A bundle of loose robot leads, 11.5 mm across, passes through the middle of a hollow steel stub at the elbow joint. The stub's bore is 38 mm and 17 mm of its length is free.

The stub turns with the elbow, from −142.5° to 110°, while the bundle comes from the upper arm. We want all of that twist to stay in the span before the stub. So something in the bore must hold the bundle central and stop it turning or sliding there. It must not cut into the thin insulation, which is lightly greased.

The harness is already in place when this part is fitted, and has plugs and lugs on its ends. It should push in by hand and come out again for service. Yearly need: 200.

The part has to grip soft leads without marking them, and grease is present, so I use NBR rubber, which stands oil and grease. It is a flat shape, laser cut from 8 mm sheet, and takes less than half the free length.

The harness is already threaded, so a closed ring could not go on. A 0.6 mm slit runs from the centre hole to the rim, and the bush opens round the bundle.

The bush is 38.4 mm across for a 38 mm bore. Pressing it in shortens the rim by π × 0.4 = 1.3 mm, more than the slit's width, so the slit closes. The hole is cut at 11.6 mm. Closing the slit alone takes 0.6/π = 0.2 mm off that, to 11.4, which puts a light grip on the 11.5 mm bundle.

The model, in CadQuery:

```python
"""Elbow bush."""

import math
import cadquery as cq

STUB_BORE = 38
BUSH_T, BUSH_GRIP, BUSH_SLIT = 8, 0.4, 0.6  # thickness; how far the bush is over the stub's bore; width of the slit
ELBOW_BUSH_HOLES = [(0, 0, 11.6)]
holes = ELBOW_BUSH_HOLES

bush = cq.Workplane("XY").circle((STUB_BORE + BUSH_GRIP) / 2).extrude(BUSH_T)
for x, y, d in holes:
    hole = cq.Workplane("XY").center(x, y).circle(d / 2).extrude(BUSH_T)
    slit = (
        cq.Workplane("XY")
        .transformed(offset=(x, y, 0), rotate=(0, 0, math.degrees(math.atan2(y, x))))
        .rect(STUB_BORE, BUSH_SLIT, centered=(False, True))
        .extrude(BUSH_T)
    )
    bush = bush.cut(hole).cut(slit)

result = bush
```
